On a drone's deck a battery socket must face outboard and 35 degrees up, so that a gloved hand can grip its plug. The origin is where the socket's axis crosses the deck's top, +x outboard. The 3 mm deck has an opening 27.6 x 24.6 mm with corners of 3 mm radius, the long side along x, centred at x = -4, and M3 nuts at x = -45 and -25. The socket's body is 25 x 14 mm; behind it a shank, 22 x 11 mm and 8 mm long, has two 8 mm leads at 12.5 mm pitch that run on down the axis through the opening. The leads must not chafe on the deck, nor water get in. A battery stands 14 mm to one side, a cover's rim 13.5 mm to the other. Plugging takes up to 100 N. We use 200 a year.

A slanted block with two slanted bores is poor work for a mill and too few for a mould, so it is printed in PA12, which also insulates.

The block is 26 mm wide, which leaves about 1 mm to the battery and 0.5 mm to the cover's rim. It rises 24 mm along the socket's axis. A pocket in its end takes the shank with 0.2 mm all round for potting, and two 8.4 mm bores guide the leads.

Below, a collar 27 x 24 mm lines the deck's opening and reaches 2 mm past its underside. At least 1.5 mm of nylon then lies between leads and deck. The 0.3 mm gap round the collar is filled with sealant.

The foot runs inboard to x = -51, over both nuts. A 100 N pull lifts the block with 57 N. At the nearer screw that is 1.4 N m on a section of 94 mm³, or 15 MPa, which is acceptable in PA12 at 5 mm thick.

CAD program (CadQuery, mm):

```python
"""Socket holder. The origin lies where the socket's axis crosses the deck; +x points outboard."""

import math

import cadquery as cq

CLEAR = {3: 3.4, 4: 4.5, 5: 5.5, 6: 6.4}
LEAD_IN = 0.5
SOCKET_RISE = 35
SOCKET_HOLDER, SOCKET_FOOT, SOCKET_SCREW_X, SOCKET_CORNER_R = (24, 26, 19), (51, 5), (-45, -25), 3  # length, width, height; the foot's length and thickness
SOCKET_COLLAR = (27, 24, 5)
SOCKET_COLLAR_X = -4
SOCKET_BORE = 8.4
SOCKET_SHANK = (22, 11, 8)
SOCKET_GLUE = 0.2
QS8_PITCH = 12.5
SOCKET_AXIS = cq.Vector(math.cos(math.radians(SOCKET_RISE)), 0, math.sin(math.radians(SOCKET_RISE)))


length, width, height = SOCKET_HOLDER
mouth = cq.Plane(origin=SOCKET_AXIS * length, xDir=(0, 1, 0), normal=SOCKET_AXIS)

block = cq.Workplane(mouth).rect(width, height).extrude(-2 * length)
above_deck = cq.Workplane("XY").box(4 * length, 2 * width, 2 * length, centered=(True, True, False))

foot = (
    cq.Workplane("XY")
    .center(-SOCKET_FOOT[0] / 2, 0)
    .rect(SOCKET_FOOT[0], width)
    .extrude(SOCKET_FOOT[1])
    .edges("|Z and <X")
    .fillet(SOCKET_CORNER_R)
    .faces(">Z")
    .workplane(origin=(0, 0, 0))
    .pushPoints([(x, 0) for x in SOCKET_SCREW_X])
    .hole(CLEAR[3])
)

collar = (
    cq.Workplane("XY")
    .center(SOCKET_COLLAR_X, 0)
    .rect(*SOCKET_COLLAR[:2])
    .extrude(-SOCKET_COLLAR[2])
    .edges("|Z")
    .fillet(SOCKET_CORNER_R)
    .faces("<Z")
    .edges()
    .chamfer(LEAD_IN)
)

shank = (
    cq.Workplane(mouth)
    .rect(*(v + 2 * SOCKET_GLUE for v in SOCKET_SHANK[:2]))
    .extrude(-(SOCKET_SHANK[2] + SOCKET_GLUE))
)
bores = (
    cq.Workplane(mouth)
    .pushPoints([(way * QS8_PITCH / 2, 0) for way in (-1, 1)])
    .circle(SOCKET_BORE / 2)
    .extrude(-2 * length)
)

result = block.intersect(above_deck).union(foot).union(collar).cut(shank).cut(bores)
```
